The load wheel of a forklift rolls into its housing from behind, and then a fixed axle is pushed through from the side. Something must fill the space between axle and bearing on each side of the wheel, and must not fall out while the wheel is rolled in.

- Axle: 49.97 mm diameter.
- Bearings: 60 x 110 x 22 mm, one at each side, flush with the wheel's faces. Only the inner ring may be touched, within 75 mm diameter.
- Wheel: 114 mm wide. Housing: 121.9 mm between its walls. Leave 0.5 to 1 mm of play on each side.
- Radial load: 14 kN per bearing. The axle doesn't turn.
- The axle is drawn and refitted at every wheel change.
- 120 a year.

A loose ring would drop as the wheel rolls in, so this is a flanged bush that stays in its bearing. The seat is 60.02 mm, a light press in the 60 mm inner ring, and 22 mm long, the bearing's full width.

The bore is 50.1 mm, 0.13 mm over the axle, which slides in by hand. Chamfers of 1 mm at both ends of the bore lead it in.

The flange is 70 mm across, inside the 75 mm limit, and 3.16 mm thick. Each side of the wheel has (121.9 - 114)/2 = 3.95 mm, so 0.8 mm of play remains.

The wall is only loaded in compression: 14 kN on 50 x 22 mm is 13 MPa, well within S235. The bush is turned from thick tube, with seat, flange and bore in one chucking so that they run true, then faced to length and blackened.

The part in CadQuery (millimetres):

```python
"""Wheel spacer. A flanged bush that stays in its bearing, so that the wheel goes in as one piece; z = 0 is the bearing's face."""

import cadquery as cq

GUARD_T = 3.04
WALL_T = 19.05
HALF = 615
FRAME_INSET = 20
FRAME_X = HALF - FRAME_INSET
LOAD_W = 114
AXLE_D = 50
LOAD_BEARING = (60, 110, 22)  # 6212-2RS
SPACER_D, SPACER_BORE, SPACER_SEAT, WHEEL_PLAY = 70, AXLE_D + 0.1, LOAD_BEARING[0] + 0.02, 0.8  # the seat is pressed into the bearing
OUTER_X = 451  # from the truck's middle to the back of a mast rail
CHEEK_X = OUTER_X + GUARD_T
CHEEK_FACE = CHEEK_X + WALL_T


def turned(profile):
    """Revolves (radius, z) points about z."""
    return cq.Workplane("XZ").polyline(profile).close().revolve(360, (0, 0), (0, 1))


WHEEL_GAP = FRAME_X - CHEEK_FACE
SPACER_T = (WHEEL_GAP - LOAD_W) / 2 - WHEEL_PLAY

bore, seat, depth = SPACER_BORE / 2, SPACER_SEAT / 2, LOAD_BEARING[2]
bush = turned([(bore + 1, -depth), (seat - 1, -depth), (seat, 1 - depth), (seat, 0), (SPACER_D / 2, 0), (SPACER_D / 2, SPACER_T), (bore + 1, SPACER_T), (bore, SPACER_T - 1), (bore, 1 - depth)])

result = bush
```
